Robots with ISO 9409-1-50-4-M6, 40-4-M6 or 31.5-4-M5 flanges must all carry the same 140 g gripper and its 300 g load, and this piece links flange and gripper within a height of 30 mm. The gripper's hub is Ø30; from the centre of its top face it has Ø5 air ports at x = +7.3 (finger air, 10 deep) and x = -7.3 (suction, 4.5 deep), each with a 5 × 1.5 O-ring at its mouth, and M5 threads 5.8 deep at y = ±6. Finger air at -0.5 to +1 bar arrives from the +x side through a round push-in fitting, Ø9.8 with an M5 thread 4 long and a 5 × 1 O-ring; a second line may be added opposite. It comes off the hub at every finger change and must go back the same way round. Yearly need: 300.

Most of this piece is round, so I turn it from aluminium 6061-T6, then mill, drill and anodise it. A Ø60 × 5 mm disc meets the robot, and a 13.5 mm neck meets the hub.

The disc has four 6.4 mm holes on each of the 50 and 40 mm circles, and two of 5.3 mm on the 31.5 mm circle. No cap screw fits under those two. M5 × 16 studs, 6 mm deep in the robot, stand out 5 mm below the disc, and the neck is cut away 10 mm high so that a 4.7 mm nut slides under. On the 50 mm circle only the two holes at y = ±25 take cap screws, which is ample for 440 g: the fittings leave no room for a head under the other two.

Hollow Ø4.92 spigots carry air and locate the hub. One is 7 mm long and the other 4 mm. The long one bottoms in the 4.5 mm port, so the adapter seats one way only.

Flat bosses 16 mm out take the M5 fittings, which clear the disc by 1.1 mm. Counterbores stop 5 mm above the hub, so M5 × 10 screws get 5 mm of thread.

CAD program (build123d, mm):

```python
"""Adapter."""

import math
from build123d import *

HUB_D = 30
PORT_X = 7.3
BOLT_Y = 6
SQUEEZE = 0.2  # of every seal
PORT_D = 5
DISC_D = 60
DISC_T = 5
NECK_H = 13.5
BOSS_X = 16
BOSS_W = 10
BOSS_FLANK = 60  # sloped and rounded for the end mill
BOSS_R = 4
CUTOUT_Y = 9.5
CUTOUT_Z = 3.5
CUTOUT_R = 1
FLANGE_PCD = 50  # the bolt holes of ISO 9409-1-50-4-M6; the face has no spigot or pin
MIDDLE_PCD = 40  # ISO 9409-1-40-4-M6: its cap screws slide up along the hub, and take a ball-end key
SMALL_PCD = 31.5  # ISO 9409-1-31.5-4-M5
M6_CLEAR = 6.4
M5_CLEAR = 5.3
COUNTERBORE_D = 9
COUNTERBORE_Z = 5
EDGE_BREAK = 0.3
INLET_Z = 7.5
INLET_SEAT_D = 7.4
INLET_THREAD = (5, 0.8, 7)  # M5 pneumatic port: diameter, pitch, depth
INLET_SEAL = (5, 1)
INLET_DRILL = 4.2
INLET_DEPTH = 10.5
RISER_D = 3
SPIGOT_L = (7, 4)  # finger port, suction port: the long one is too long for the suction port, so the adapter seats one way only
SPIGOT_PLAY = 0.08  # in the reamed ports
DRILL_POINT = 118
ADAPTER_H = NECK_H + DISC_T
INLET_SEAT_DEPTH = INLET_SEAL[1] * (1 - SQUEEZE)
SPIGOT_D = PORT_D - SPIGOT_PLAY
UP = (Align.CENTER, Align.CENTER, Align.MIN)
DOWN = (Align.CENTER, Align.CENTER, Align.MAX)


def on_circle(diameter, count, start=0):
    return [(diameter / 2 * math.cos(a), diameter / 2 * math.sin(a)) for a in (math.radians(start + 360 * k / count) for k in range(count))]


M6_HOLES = on_circle(FLANGE_PCD, 4) + on_circle(MIDDLE_PCD, 4, 45)
M5_HOLES = on_circle(SMALL_PCD, 2, 90)
HUB_BOLTS = on_circle(2 * BOLT_Y, 2, 90)
PORTS = on_circle(2 * PORT_X, 2)


def neck_outline():
    """The round neck with a flat boss for each air port."""
    run = HUB_D / 4
    flare = BOSS_W / 2 + run / math.tan(math.radians(BOSS_FLANK))
    with BuildSketch(mode=Mode.PRIVATE) as neck:
        Polygon((BOSS_X, -BOSS_W / 2), (BOSS_X, BOSS_W / 2), (BOSS_X - run, flare), (BOSS_X - run, -flare), align=None)
        mirror(about=Plane.YZ)
        Circle(HUB_D / 2)
        fillet(neck.vertices().filter_by(lambda v: abs(math.hypot(v.X, v.Y) - HUB_D / 2) < 0.01), BOSS_R)
    return neck.sketch


def drill_point(diameter):
    return diameter / 2 / math.tan(math.radians(DRILL_POINT / 2))


def drilled(diameter, depth):
    """A blind hole down from z = 0, with the drill's point under it."""
    with BuildPart(mode=Mode.PRIVATE) as hole:
        with BuildSketch(Plane.XZ):
            Polygon((0, 0), (0, -depth - drill_point(diameter)), (diameter / 2, -depth), (diameter / 2, 0), align=None)
        revolve()
    return hole.part


def add_shank(d, length):
    with BuildPart(mode=Mode.PRIVATE) as shank:
        Cylinder(d / 2, length, align=DOWN)
        chamfer(shank.edges().sort_by(Axis.Z)[0], d / 10)
    add(shank.part)


with BuildPart() as adapter:
    with Locations((0, 0, NECK_H)):
        Cylinder(DISC_D / 2, DISC_T, align=UP)
    chamfer(adapter.edges().filter_by(GeomType.CIRCLE), EDGE_BREAK)
    extrude(neck_outline(), NECK_H, dir=(0, 0, 1))

    # cut-outs for the nuts of the small flange
    with BuildSketch(Plane.YZ) as cut_outs:
        with Locations(*[(side * (CUTOUT_Y + HUB_D / 4), CUTOUT_Z) for side in (1, -1)]):
            Rectangle(HUB_D / 2, NECK_H - CUTOUT_Z, align=(Align.CENTER, Align.MIN))
        fillet(cut_outs.vertices().group_by(Axis.Y)[0], CUTOUT_R)
    extrude(amount=HUB_D / 2, both=True, mode=Mode.SUBTRACT)

    # hollow spigots, which centre and clock the adapter in the hub's ports
    for port, length in zip(PORTS, SPIGOT_L):
        with Locations(port):
            add_shank(SPIGOT_D, length)

    with Locations((0, 0, ADAPTER_H)):
        with Locations(*M6_HOLES):
            CounterSinkHole(M6_CLEAR / 2, M6_CLEAR / 2 + EDGE_BREAK, DISC_T, 90)
        with Locations(*M5_HOLES):
            CounterSinkHole(M5_CLEAR / 2, M5_CLEAR / 2 + EDGE_BREAK, DISC_T, 90)
        with Locations(*HUB_BOLTS):
            CounterSinkHole(COUNTERBORE_D / 2, COUNTERBORE_D / 2 + EDGE_BREAK, ADAPTER_H - COUNTERBORE_Z, 90)
            Hole(M5_CLEAR / 2, ADAPTER_H)

    # side ports, each meeting a riser from the hub face
    with Locations(*[Pos(side * BOSS_X, 0, INLET_Z) * Rot(0, side * 90, 0) for side in (1, -1)]):
        CounterBoreHole(INLET_THREAD[0] / 2, INLET_SEAT_D / 2, INLET_SEAT_DEPTH, INLET_THREAD[2])
        add(drilled(INLET_DRILL, INLET_DEPTH), mode=Mode.SUBTRACT)
    with Locations(*[Pos(x, y, -max(SPIGOT_L)) * Rot(180, 0, 0) for x, y in PORTS]):
        add(drilled(RISER_D, max(SPIGOT_L) + INLET_Z), mode=Mode.SUBTRACT)

result = adapter.part
```
